An angled ear closes the left end of a rack power strip and bolts it to the rack post. Take the body's end face, its front plane and its mid-height as datums. The M6 rack screws sit 17.05 mm outboard, at mid-height and 15.875 mm above and below. The body's end takes 2.9 mm tapping screws 19 mm above and below the middle, 21 mm behind the front. Toothed washers under their heads must bite through any coat on the ear, to earth it.

A snap-in cord grip needs a 15.9 mm round hole with flats 14.3 mm apart above and below, in a panel up to 1.6 mm thick, centred 22.2 mm behind the front. The cord may pull outward with 60 N, and a plug pushed into the strip may load the ear with 100 N.

The panel may reach 25.8 mm outboard, and one unit is 44.45 mm high. Behind the panel, 9.5 mm is free beside the body. Indoor use; 20,000 a year.

I take 1.5 mm DC01 steel, stamped and bent in a progressive die, then powder coated. It is 44.2 mm high, so the coat still fits within the unit.

With 100 N at the rack screws the flange sees 100 x 15.5 / 16.6 = 93 MPa beside the bend. The cord leaves through the body's back, 95 mm in from this end, and its 60 N pulls the body back. This ear takes 60 x 353 / 465 = 46 N of that, or 43 MPa more. DC01 yields at 140 MPa or above, so it stands the 136 MPa of both together; 1.2 mm sheet would see about 210 MPa.

The three slots are 14.4 x 7.5 mm, so an M6 screw can sit 5.5 mm further in or 2.8 mm further out than nominal. The body's screws pass 3.2 mm holes, each with 1.5 mm of steel left to the edge, one sheet thickness. The inside bend radius is 1 mm, and the outer corners are rounded to 4.5 mm.

The ear has no cord hole. A grip's head would stand 8 mm off the 1.5 mm leg, which fills the 9.5 mm beside the body, and the 9.2 mm cord would then run straight into the rack post. The body's ends both face a post, and its top and bottom face the next units, so the brief's place for the hole, 22.2 mm behind the front, can't be kept. I ask the lead engineer to agree to the back wall instead.

Of the body's designer I ask the 15.9 x 14.3 mm hole in that wall, also 1.5 mm thick, at mid-height and 95 mm in from this end, clear of the earth stud there. The 0.5 mm liner inside it needs a 20 mm hole round the grip, which can't snap over 1.5 + 0.5 = 2 mm. The insulating plate inside this ear should lose its 17.9 mm cord hole, so that it keeps the wiring off the leg. The toothed washers are bought, go on with the body's screws and aren't in the model below.

CAD program (CadQuery, mm):

```python
"""Left ear. The leg lies on x = 0 against the housing's end; the flange points to +x.

The cord leaves through the housing's back, as the rack post stands beside the leg.
"""

import cadquery as cq

WIDTH, HEIGHT, DEPTH = 482.5, 44.4, 44.4
LENGTH = 431
PORT_Y, PORT_Z = 19, -21
EAR_T, EAR_BEND, EAR_CORNER, EAR_HOLE = 1.5, 1, 4.5, 3.2
EAR_H = HEIGHT - 0.2  # leaves room for the powder coat within one unit
SLOT_L, SLOT_W, SLOT_X, SLOT_PITCH = 14.4, 7.5, 231.2, 15.875

reach = (WIDTH - LENGTH) / 2
ear = (
    cq.Workplane("XZ")
    .polyline([(0, 0), (0, -DEPTH), (EAR_T, -DEPTH), (EAR_T, -EAR_T), (reach, -EAR_T), (reach, 0)])
    .close()
    .extrude(EAR_H / 2, both=True)
)
ear = ear.edges("|Y").edges(cq.selectors.NearestToPointSelector((EAR_T, 0, -EAR_T))).fillet(EAR_BEND)
ear = ear.edges("|Y").edges(cq.selectors.NearestToPointSelector((0, 0, 0))).fillet(EAR_BEND + EAR_T)
ear = ear.edges("|Z and >X").fillet(EAR_CORNER)

slots = (
    cq.Workplane("XY", origin=(SLOT_X - LENGTH / 2, 0, 0))
    .rarray(1, SLOT_PITCH, 1, 3)
    .slot2D(SLOT_L, SLOT_W)
    .extrude(-EAR_T)
)
holes = (
    cq.Workplane("YZ")
    .pushPoints([(PORT_Y, PORT_Z), (-PORT_Y, PORT_Z)])
    .circle(EAR_HOLE / 2)
    .extrude(EAR_T)
)
ear = ear.cut(slots).cut(holes)

result = ear
```
